This body carries the stator, front bearing and rear shield of a 1.1 kW servo motor and bolts it to a machine; 6,000 are needed a year. Measured rearward from the mounting face, a 60 j6 pilot stands 2.5 forward, four M5 screws on a 75 mm circle have their heads behind a 70 square flange, a 35 x 11 bearing sits from 7 to 18 under a 1.5 thick bevelled circlip, coil ends 57.2 across begin at 20.8, a steel stack 62.1 x 93 sits from 28 to 121 with a 3 mm key pin at 115, and the shield's 62.4 spigot enters at 137.5, with M4 screws at (±30.1, ±16.8) and a 3 mm dowel at (14, 31.4). It takes 11.76 N m at peak, 238 N across and 110 N forward at the bearing, and over 100 W of heat, in splashing water.

Pilot, bearing and stator must share one axis, so flange and body are one piece. At 6,000 a year that is an A380 die casting, which also leads the heat away, with the seats turned afterwards.

The M5 heads need pockets behind the 7 mm flange. Each is 13.5 long and closed at the rear by a 69 mm barrel, so it is an undercut along the axis. The die therefore opens sideways, with 1° of draft, and slides form the inside. The barrel leaves 3.5 mm of wall round the 62 mm stator seat.

The stack is at most 0.13 tight. At 180 °C the seat grows by 62 × 160 × 0.000021 = 0.21 mm, so the stack drops in. The 62.4 mouth lets it pass.

A hub with a 30 mm hole gives the bearing its shoulder, and four 2.5 mm ribs tie it to the corner walls. The circlip's groove has a 15° flank, which wedges the bearing against that shoulder.

CAD program (CadQuery, mm):

```python
"""Housing."""

import math
import cadquery as cq

FRAME = 70
FLANGE_T, FLANGE_CORNER_D, CORNER_CHAMFER = 7, 90, 0.6
PILOT_D, PILOT_H = 60, 2.5
BOLT_CIRCLE, BOLT_HOLE_D = 75, 5.8
DISH_D, DISH_FLOOR_D = 43, 38.5
BODY_L = 171.8
HOUSING_L = 137.5  # one casting with the flange
FLAT_W, RECESS_R, RECESS_END_R, EDGE_R = 40, 5, 1.5, 1
BARREL_D, BARREL_AT, BARREL_NOSE_R = 69, 20.5, 3
DRAFT = 1
LEAD_IN = 0.4
SEAT_D, MOUTH_D, MOUTH_L = 62, 62.4, 5  # stator seat and register of the rear shield
COIL_ROOM_D, COIL_ROOM_AT = 59.6, 23
HUB_D, HUB_END_AT, HUB_HOLE_D = 41.5, 20.3, 30
POCKET_FLOOR_AT, POCKET_RIBS, RIB_T, RIB_END_AT = 3, 4, 2.5, 19
RECESS_WALL, RECESS_END_WALL = 2.5, 1.7  # thinner at the recesses' rear, beside the coil ends
CAST_R = 0.8
SCREW_FAR, SCREW_NEAR = 30.1, 16.8  # rear screws stand in the corners of the flats
SHIELD_SCREWS = [(i * SCREW_FAR, j * SCREW_NEAR) for i, j in ((1, 1), (-1, 1), (-1, -1), (1, -1))]
M4_THREAD_L, M4_DRILL_L = 10, 12
DOWEL = (14, 31.4)
DOWEL_D = 3
DOWEL_IN = 4
DOWEL_REAMING = 0.1
STATOR_PIN_AT = 115
STATOR_PIN_L = 5
FRONT_OD = 35
FRONT_W = 11
FRONT_BEARING_AT = 7
BORE_RING_D, BORE_RING_T, BEVEL, BEVEL_W, BORE_GROOVE_D, BORE_GROOVE_BACK = 36.2, 1.5, 15, 1.4, 37.8, 0.3
CORE_AT = 28


def polar(radius, degrees):
    return radius * math.cos(math.radians(degrees)), radius * math.sin(math.radians(degrees))


def slope(length, degrees):
    return length * math.tan(math.radians(degrees))


BOLT_HOLES = [polar(BOLT_CIRCLE / 2, 45 + 90 * k) for k in range(4)]


def turned(points):
    """The solid that is revolved about Z, from (radius, z) corners."""
    return cq.Workplane("XZ").polyline(points).close().revolve(360, (0, 0), (0, 1))


def blind_hole(size, undersize, length, drill_l, point=118):
    """What a hole takes away, from z = 0 down, that is drilled under size and then tapped or reamed."""
    core = (size - undersize) / 2
    return turned([(0, 0), (size / 2, 0), (size / 2, -length), (core, -length), (core, -drill_l), (0, -drill_l - slope(core, 90 - point / 2))])


def corner_recess(length):
    """What one corner recess takes from the square body, behind the flange."""
    half, far = FLAT_W / 2, FRAME
    wall = half + slope(FRAME / 2 - half, DRAFT)
    flange_back = FLANGE_T + slope(FRAME / 2, DRAFT)  # height of the drafted flange back at y = 0
    flange = (
        cq.Workplane("YZ")
        .polyline([(0, -1), (far + 1, -1), (far + 1, flange_back - slope(far + 1, DRAFT)), (0, flange_back)])
        .close()
        .extrude(far + 1)
    )
    return (
        cq.Workplane("XY")
        .polyline([(wall, half), (far, half), (far, far), (wall - slope(far - half, DRAFT), far)])
        .close()
        .extrude(length + 1)
        .edges("|Z")
        .edges("<(1,1,0)")
        .fillet(RECESS_R)
        .cut(flange)
        .faces("<Z")
        .edges("not (>X or >Y)")
        .fillet(RECESS_END_R)
    )


def housing_skin():
    """The outside as the die gives it. The die opens along Y."""
    half, length = FRAME / 2, HOUSING_L

    def rim(e):
        c = e.Center()
        return e.Length() > 100 and min(c.x, c.y) > FLAT_W / 2 - 1 and max(c.x, c.y) > half - 1

    def blend(e):
        p = e.positionAt(0.5)
        return (
            28.5 < math.hypot(p.x, p.y) < BARREL_D / 2 + 0.1
            and min(abs(p.x), abs(p.y)) > FLAT_W / 2 - 1
            and BARREL_AT < p.z < length - 1
            and abs(e.startPoint().z - e.endPoint().z) + abs(p.z - BARREL_AT - 3.5) > 0.3
        )

    quarter = (
        cq.Workplane("XY")
        .polyline([(0, 0), (half, 0), (half - slope(half, DRAFT), half), (0, half)])
        .close()
        .extrude(length)
        .cut(corner_recess(length))
        .edges("|Z")
        .filter(rim)
        .fillet(EDGE_R)
    )

    barrel_r, shoulder = BARREL_D / 2, BARREL_AT + 1
    lean = math.degrees(math.atan2(1, barrel_r - 28))
    nose = slope(BARREL_NOSE_R, (90 - lean) / 2)  # from the sharp corner to the ends of its rounding
    back, down = polar(nose, lean)
    barrel = (
        cq.Workplane("XZ")
        .moveTo(0, BARREL_AT)
        .lineTo(28, BARREL_AT)
        .lineTo(barrel_r - back, shoulder - down)
        .tangentArcPoint((barrel_r, shoulder + nose), relative=False)
        .lineTo(barrel_r, length)
        .lineTo(0, length)
        .close()
        .revolve(360, (0, 0), (0, 1))
    )
    return (
        quarter.mirror("YZ", union=True)
        .mirror("XZ", union=True)
        .union(barrel)
        .edges()
        .filter(blend)
        .fillet(EDGE_R)
    )


def toward(start, end, distance):
    """The point at a distance from start on the line to end."""
    part = distance / math.dist(start, end)
    return start[0] + part * (end[0] - start[0]), start[1] + part * (end[1] - start[1])


def pocket_outline(z, inset):
    """One pocket between a rib along X and a rib along Y, with rounded corners."""
    centre, recess = (0, 0), (math.hypot(FLAT_W / 2 + RECESS_R, FLAT_W / 2 + RECESS_R), 0)
    corner_r = 2 * CAST_R
    rib = RIB_T / 2 + corner_r
    hub = HUB_D / 2 + corner_r
    wall = RECESS_R + RECESS_WALL + corner_r
    outer = COIL_ROOM_D / 2 - 0.4 - corner_r

    # centres of the roundings: hub to rib, rib to recess wall, recess wall to outer wall
    at_hub = (math.sqrt(hub**2 - rib**2), rib)
    at_rib_end = (recess[0] - math.sqrt(wall**2 - rib**2), rib)
    x = (recess[0] ** 2 + outer**2 - wall**2) / (2 * recess[0])
    at_outer = (x, math.sqrt(outer**2 - x**2))

    r = corner_r - inset
    half = [
        toward(at_hub, centre, r),
        (at_hub[0], rib - r),
        (at_rib_end[0], rib - r),
        toward(at_rib_end, recess, r),
        toward(at_outer, recess, r),
        toward(at_outer, centre, -r),
    ]
    other = [(y, x) for x, y in reversed(half)]

    outline = cq.Workplane("XY", origin=(0, 0, z)).moveTo(*half[1]).lineTo(*half[2])
    for p in half[3:] + other[:4]:
        outline = outline.tangentArcPoint(p, relative=False)
    outline = outline.lineTo(*other[4])
    for p in (other[5], half[0], half[1]):
        outline = outline.tangentArcPoint(p, relative=False)
    return outline.close().val()


def front_pockets():
    """The cored room round the front bearing's hub, less a rib and a wall under each corner recess."""
    outer, recess = COIL_ROOM_D / 2 - 0.3, FLAT_W / 2 + RECESS_R
    depth, rise = RIB_END_AT - POCKET_FLOOR_AT, COIL_ROOM_AT - RIB_END_AT

    floor = pocket_outline(POCKET_FLOOR_AT, slope(depth, 2))
    opening = pocket_outline(RIB_END_AT, 0)
    pocket = cq.Workplane(obj=cq.Solid.makeLoft([floor, opening], True)).edges("<Z").fillet(CAST_R)

    plane = cq.Workplane("XY", origin=(0, 0, RIB_END_AT))
    end_walls = plane.rarray(2 * recess, 2 * recess, 2, 2).circle(RECESS_R + RECESS_END_WALL).extrude(rise, taper=1)
    pockets = plane.circle(outer - 0.1).extrude(rise, taper=-1).cut(end_walls)
    for k in range(POCKET_RIBS):
        pockets = pockets.union(pocket.rotate((0, 0, 0), (0, 0, 1), 45 + k * 360 / POCKET_RIBS))
    return pockets.cut(turned([(0, RIB_END_AT), (HUB_D / 2, RIB_END_AT), (HUB_D / 2 - 0.1, HUB_END_AT), (0, HUB_END_AT)]))


COIL_ROOM = [(COIL_ROOM_D / 2, COIL_ROOM_AT), (COIL_ROOM_D / 2, CORE_AT)]
STATOR_SEAT = [(SEAT_D / 2, CORE_AT), (SEAT_D / 2, HOUSING_L - MOUTH_L - 0.5), (MOUTH_D / 2, HOUSING_L - MOUTH_L),
               (MOUTH_D / 2, HOUSING_L - 1), (MOUTH_D / 2 + LEAD_IN, HOUSING_L)]
FRONT_SEAT = [(DISH_D / 2, -PILOT_H), (DISH_FLOOR_D / 2, 0), (FRONT_OD / 2 + 0.3, 0), (FRONT_OD / 2, 0.3), (FRONT_OD / 2, FRONT_BEARING_AT + FRONT_W),
              (HUB_HOLE_D / 2, FRONT_BEARING_AT + FRONT_W), (HUB_HOLE_D / 2, HUB_END_AT)]
PILOT = [(PILOT_D / 2 - LEAD_IN, -PILOT_H), (PILOT_D / 2, LEAD_IN - PILOT_H), (PILOT_D / 2, 0)]
CORNERS = [(FLANGE_CORNER_D / 2 - CORNER_CHAMFER, 0), (FLANGE_CORNER_D / 2, CORNER_CHAMFER)]


def on_bevel(radius):
    """(radius, z) on the cone that the bore circlip and its groove share."""
    return radius, FRONT_BEARING_AT - BORE_RING_T + slope(radius - BORE_RING_D / 2 + BEVEL_W, BEVEL)


BORE_GROOVE = [on_bevel(FRONT_OD / 2 - 0.5), on_bevel(BORE_GROOVE_D / 2), *[(d / 2, FRONT_BEARING_AT + BORE_GROOVE_BACK) for d in (BORE_GROOVE_D, FRONT_OD - 1)]]

stator_pin = cq.Workplane("XZ", origin=(0, FRAME / 2, STATOR_PIN_AT)).circle(DOWEL_D / 2).extrude(STATOR_PIN_L)
bolts = cq.Workplane("XY").pushPoints(BOLT_HOLES).circle(BOLT_HOLE_D / 2).extrude(FLANGE_T + 1)
screw_hole = blind_hole(4, 0.7, M4_THREAD_L, M4_DRILL_L)
dowel_hole = blind_hole(DOWEL_D, DOWEL_REAMING, DOWEL_IN + 0.5, DOWEL_IN + 1.5)

housing = (
    housing_skin()
    .intersect(turned([(0, 0), *CORNERS, (FLANGE_CORNER_D / 2, BODY_L), (0, BODY_L)]))
    .union(turned([(0, -PILOT_H), *PILOT, (0, 0)]))
    .cut(turned([(0, -PILOT_H), *FRONT_SEAT, (HUB_HOLE_D / 2, COIL_ROOM_AT), *COIL_ROOM, *STATOR_SEAT, (0, HOUSING_L)]))
    .cut(front_pockets())
    .cut(turned(BORE_GROOVE))
    .cut(stator_pin)
    .cut(bolts)
)
for x, y in SHIELD_SCREWS:
    housing = housing.cut(screw_hole.translate((x, y, HOUSING_L)))
housing = housing.cut(dowel_hole.translate((*DOWEL, HOUSING_L)))

result = housing
```
